A spraying drone's frame needs a left-hand beam between two end frames 494 mm apart; 20,000 a year. Each end frame enters it with a spigot 36 mm long, 17 mm wide and 52 mm high, a channel open toward the middle of the drone so that cables can pass, and takes M6 screws from outside, 14 mm from the beam's end and 16 mm above and below mid-height. Measured from the rear end, and up from mid-height, M4 screws hold arm clips on the outer face at (125, -1), (130, -17), (352, -1) and (357, -16) mm and a hose clip at (43, -12) mm, and a battery guide on the inner face at (65, 17) and (72, -18) mm. Two more hold a load cell on top, 120 and 134 mm from the rear end. The load cell's lead enters through a 10 mm hole at 98 mm. A 14 mm cable loom runs inside and leaves toward the middle of the drone near both ends. At worst the beam is bent by 150 N m in the vertical plane, outdoors among crop chemicals.

The loom and the spigots call for a hollow beam, and its section is the same all along, so I saw it from 6063-T6 extrusion. A box of 25 x 60 mm with 4 mm walls leaves the 17 x 52 mm room that the spigots need.

The 150 N m gives about 23 MPa at the weakest section, through the 10 mm hole in the top. Strength therefore doesn't set the wall; the threads do. In 4 mm an M4 screw finds more than five turns, so clips, guide and load cell need no inserts or nuts inside a closed tube.

At each end I mill a slot 40 mm long and 30 mm high into the inner wall. It reaches 4 mm past the spigot, and its 8 mm corners suit a 16 mm cutter. Sharp edges would chafe the loom where it bends out over them, so I round them by 1 mm, inside and out, before the tube is painted. The outer wall stays whole there for the M6 screws, which pass through 6.6 mm holes. The tube is painted after drilling.

The part in CadQuery (millimetres):

```python
"""Side tube left: x runs forward, with the rear end at x = -232; z is up from mid-height, y outward from mid-width."""

import cadquery as cq

SIDES = (1, -1)
BODY_HEIGHT, BODY_PITCH = 560, 10
RAIL_W, RAIL_H, RAIL_WALL, RAIL_R, RAIL_Y = 25, 60, 4, 3, 162.5
RAIL_END = {1: 262, -1: -232}
RAIL_SLOT = (40, 30)  # cable way in the inner wall
SLOT_EDGE_R = 1  # spares the loom that bends out over the slot's edges
RAIL_SCREW_X = 14
RAIL_SCREW_Z = 16
ARM = {
    1: dict(x=305, y=199, z=496, heading=57, droop=0, lean=9, clip=168),
    -1: dict(x=-276, y=199, z=611, heading=126, droop=3, lean=6, clip=155),
}
PIVOT = (0, 16)
HOSE_CLIP_TAB = 12
CLIP_CENTRE = (66, 56)
CLIP_SCREWS = (-14, 2)
SENSOR_HOLE_D = 10
SENSOR_X = -112
SENSOR_HOLE_X = -134
SENSOR_SCREWS = (0, 14)
BATTERY_X = -161
BATTERY_Z = 420
GUIDE_SCREWS = (150, 186)


def pos(x, y, z=0):
    return cq.Location(cq.Vector(x, y, z))


def rot(axis, angle):
    return cq.Location(cq.Vector(0, 0, 0), cq.Vector(*axis), angle)


X, Y, Z = (1, 0, 0), (0, 1, 0), (0, 0, 1)
BODY = pos(0, 0, BODY_HEIGHT) * rot(Y, BODY_PITCH)


def point(frame, *at):
    return cq.Vector(*(frame * pos(*at)).toTuple()[0])


def way(frame, *along):
    return point(frame, *along) - point(frame, 0, 0, 0)


def facing(at, normal, x):
    return cq.Location(cq.Plane(origin=at, xDir=x, normal=normal))


def arm_frame(end, side):
    a = ARM[end]
    return pos(a["x"], side * a["y"], a["z"]) * rot(Z, side * a["heading"]) * rot(Y, a["droop"])


def hinge_frame(end, side):
    """The same hinge serves all four arms, turned over on two of them: its z points up where end * side is 1."""
    return arm_frame(end, side) * rot(X, -side * ARM[end]["lean"] + (0 if end * side > 0 else 180))


def folded(end, side, angle):
    return hinge_frame(end, side) * pos(*PIVOT) * rot(Z, angle) * pos(-PIVOT[0], -PIVOT[1])


def fold_angle(end):
    """The arm folds until its tube lies in the middle of the clip."""
    seat = RAIL_Y + RAIL_W / 2 + CLIP_CENTRE[0]
    return min((k / 10 for k in range(1100, 1300)), key=lambda a: abs(point(folded(end, 1, a), ARM[end]["clip"], 0, 0).y - seat))


def clip_frame(end, side):
    arm = folded(end, side, fold_angle(end))
    centre, along = point(arm, ARM[end]["clip"], 0, 0), way(arm, 1, 0, 0)
    return facing((centre.x, side * (RAIL_Y + RAIL_W / 2), centre.z), (side * along.x, 0, side * along.z), (0, side, 0)) * pos(0, -CLIP_CENTRE[1])


def hose_clip_frame(side):
    return BODY * facing((-196, side * (RAIL_Y + RAIL_W / 2), -22), (-3 * side, 0, 2 * side), (0, side, 0))


side = 1

length, height = RAIL_SLOT
tube_length = RAIL_END[1] - RAIL_END[-1]
middle = ((RAIL_END[1] + RAIL_END[-1]) / 2, 0, 0)
bore = (
    cq.Workplane("XY")
    .box(tube_length, RAIL_W - 2 * RAIL_WALL, RAIL_H - 2 * RAIL_WALL)
    .edges("|X")
    .fillet(0.3)
    .translate(middle)
)
slots = (
    cq.Workplane("XZ")
    .pushPoints([(RAIL_END[end], 0) for end in SIDES])
    .rect(2 * length, height)
    .extrude(side * RAIL_W)
    .edges("|Y")
    .fillet(8)
)
tube = (
    cq.Workplane("XY")
    .box(tube_length, RAIL_W, RAIL_H)
    .edges("|X")
    .fillet(RAIL_R)
    .translate(middle)
    .cut(bore)
    .cut(slots)
)
# the slots' edges on both faces of the inner wall
tube = (
    tube.edges("not |Y")
    .filter(lambda edge: side * edge.Center().y < 0 and abs(edge.Center().z) < height / 2 + 0.1)
    .fillet(SLOT_EDGE_R)
)

own = (BODY * pos(0, side * RAIL_Y)).inverse
through = RAIL_WALL + 2
rail_screws = [(RAIL_END[end] - end * RAIL_SCREW_X, s * RAIL_SCREW_Z) for end in SIDES for s in SIDES]
clip_screws = [point(own * clip_frame(end, side), 0, y, 0) for end in SIDES for y in CLIP_SCREWS]
guide_screws = [point(own, BATTERY_X, side * (RAIL_Y - RAIL_W / 2), BATTERY_Z + z) for z in GUIDE_SCREWS]
hose_clip_screw = point(own * hose_clip_frame(side), 0, -HOSE_CLIP_TAB, 0)

outer_wall = cq.Workplane("XZ", origin=(0, side * RAIL_W / 2, 0))
inner_wall = cq.Workplane("XZ", origin=(0, -side * RAIL_W / 2, 0))
top = cq.Workplane("XY", origin=(0, 0, RAIL_H / 2))

result = (
    tube.copyWorkplane(outer_wall)
    .pushPoints(rail_screws)
    .circle(6.6 / 2)
    .cutBlind(side * through)
    .copyWorkplane(outer_wall)
    .pushPoints([(p.x, p.z) for p in [*clip_screws, hose_clip_screw]])
    .circle(4 / 2)
    .cutBlind(side * through)
    .copyWorkplane(inner_wall)
    .pushPoints([(p.x, p.z) for p in guide_screws])
    .circle(4 / 2)
    .cutBlind(-side * through)
    .copyWorkplane(top)
    .pushPoints([(SENSOR_X + x, 0) for x in SENSOR_SCREWS])
    .circle(4 / 2)
    .cutBlind(-through)
    .copyWorkplane(top)
    .pushPoints([(SENSOR_HOLE_X, 0)])
    .circle(SENSOR_HOLE_D / 2)
    .cutBlind(-through)
)
```
